A steel pipe feeds butane to the five taps of a cooker. One end takes the hose; the other must be closed for good.

- Pipe: 16 mm outside, 14 mm bore, cut square.
- The nearest gas outlet is a 5.1 mm hole in the pipe's wall, its centre 32 mm from the end. It must stay clear.
- Gas pressure: 30 mbar.
- The closure must be gas-tight for the cooker's life, with nothing a user could undo.
- The pipe's other fittings are brazed on, and the whole is then zinc plated.
- 50,000 a year, at the lowest cost.

The gas pushes with only 0.003 MPa × 150 mm² = 0.45 N, so tightness matters here, not strength. Since the pipe is brazed anyway, the plug is brazed in the same way: no thread, no seal, nothing to undo.

It is a small cup, drawn from 0.8 mm DC01 steel, which uses far less metal than a turned slug. The outside is 13.8 mm, leaving a 0.1 mm gap all round in the 14 mm bore for the braze to flow into. The cup is 7 mm deep. Its closed end goes in first, and the 3.2 mm radius there both suits drawing and guides it into the pipe. With the mouth flush at the pipe's end, the cup stays more than 20 mm from the nearest outlet. Zinc plating covers it together with the pipe.

CAD program (FreeCAD, mm):

```python
"""End plug. A drawn cup, brazed into the pipe's blind end.

z = 0 is the closed end, 7 mm inside the pipe; the mouth at z = 7 is flush with the pipe's end.
"""

import FreeCAD as App
import Part
from FreeCAD import Vector

WALL_T = 0.8
PIPE_D = 16
PIPE_WALL = 1
PIPE_FIT = PIPE_D - 2 * PIPE_WALL - 0.2  # leaves a brazing gap


def round_bottom(cylinder, radius):
    bottom_edge = min(cylinder.Edges, key=lambda e: e.CenterOfMass.z)
    return cylinder.makeFillet(radius, [bottom_edge])


outer = round_bottom(Part.makeCylinder(PIPE_FIT / 2, 7), 4 * WALL_T)
inner = round_bottom(
    Part.makeCylinder(PIPE_FIT / 2 - WALL_T, 7 - WALL_T, Vector(0, 0, WALL_T)),
    3 * WALL_T,
)
cup = outer.cut(inner)

result = cup
Part.show(result)
```
